A circuit breaker is held to its panel by four M4 screws, which lie at the bottom of deep bores in its front. Each bore needs a closure that hides the screw and keeps dust out.

- The bore is 9.6 mm in diameter at the front face and straight for 2.5 mm. Below that it narrows by 0.55° a side. It is moulded in a hard, brittle plastic.
- The screw head lies more than 50 mm down, so depth is not limited.
- It goes in by thumb and stays in with the breaker upright.
- It comes out again with a small blade when the breaker is replaced, and must not chip the bore.
- Indoors, up to 40 °C.
- Four to a breaker, 200,000 a year.

A soft plug can be made larger than its bore, hold by its own squeeze and spare the brittle edge. This one is injection moulded in thermoplastic elastomer, 10 mm in diameter for a 9.6 mm bore.

The upper 3 mm is straight and does the gripping. The lower 3 mm tapers by 6° a side to 9.4 mm, so the end drops into the bore and centres the plug before the thumb has to push.

From below it is hollow, 6.6 mm wide. That leaves a wall of 1.4 to 1.7 mm, which gives way inward as the plug enters; a solid plug would be much harder to press in. A 1.5 mm cap closes the front. There is no flange, so the plug can be pushed in until almost flush, and a blade can lift it by its soft edge, rounded to 0.7 mm.

CAD program (CadQuery, mm):

```python
"""Plug."""

import math

import cadquery as cq

DRAFT = 0.55
PLUG_D = 9.6
PLUG_GRIP = 0.4


def narrowed(d, length, angle=DRAFT):
    """Radius of a disc of diameter d after narrowing by the mould's draft over length."""
    return d / 2 - length * math.tan(math.radians(angle))


plug = (
    cq.Workplane("XZ")
    .polyline(
        [
            (0, 1.5),
            (narrowed(PLUG_D - 3, 4.5), 1.5),
            ((PLUG_D - 3) / 2, -3),
            (narrowed(PLUG_D + PLUG_GRIP, 3, angle=6), -3),
            ((PLUG_D + PLUG_GRIP) / 2, 0),
            ((PLUG_D + PLUG_GRIP) / 2, 3),
            (0, 3),
        ]
    )
    .close()
    .revolve(360, (0, 0, 0), (0, 1, 0))
    .faces(">Z")
    .edges()
    .fillet(0.7)
)

result = plug
```
